A knob's M12 stud, 25 mm long, has to press on the corner of a sliding square aluminium tube without marking it, with 1,500 N along the diagonal, outdoors in salt spray. From the tube's corner, which is rounded to 0.5 mm, the way out along that diagonal is a 10.4 mm bore that starts at 4.2 mm, becomes an M12 thread at 10.1 mm and ends at the boss's face at 31.1 mm, where the knob must not touch down. Between stud and corner sits this part, 4 of them a year.

The load must reach the tube's two flat faces and not its sharp corner, so the pad ends in a 90 degree vee, 2.5 mm deep. A 2.5 mm cross hole relieves the vee's root. It clears the tube's corner and replaces a sharp notch that would start a crack.

Each flank then bears on about 18 mm² with 1,500 / √2 = 1,061 N, or 60 MPa. The root of the relief sees about 150 MPa by estimate. 6061-T6 yields at about 276 MPa.

The pad is 10 mm across, for 0.2 mm of play a side in the bore. It measures 12.5 mm from vee to back, so the knob's underside stops at 37.5 mm, 6.4 mm clear of the boss.

It is sawn from 10 mm rod, cross-drilled, and the vee is milled. Anodising protects it from salt.

The model, in build123d:

```python
"""Clamp pad. Its vee, whose bottom is the origin, straddles the inner tube's corner. A cross hole relieves the root, so that only the flanks bear."""

from build123d import *

PAD_D, PAD_L, PAD_VEE = 10, 15, 2.5
PAD_RELIEF, PAD_RELIEF_Z = 2.5, -0.5  # 1,500 N gives 150 MPa at its root and 60 on the flanks
UP = (Align.CENTER, Align.CENTER, Align.MIN)

with BuildPart() as pad:
    with Locations((0, 0, -PAD_VEE)):
        Cylinder(PAD_D / 2, PAD_L, align=UP)
    with BuildSketch(Plane.YZ):
        Polygon((0, 0), (-PAD_D, -PAD_D), (PAD_D, -PAD_D), align=None)
        with Locations((0, PAD_RELIEF_Z)):
            Circle(PAD_RELIEF / 2)
    extrude(amount=PAD_D, both=True, mode=Mode.SUBTRACT)

result = pad.part
```
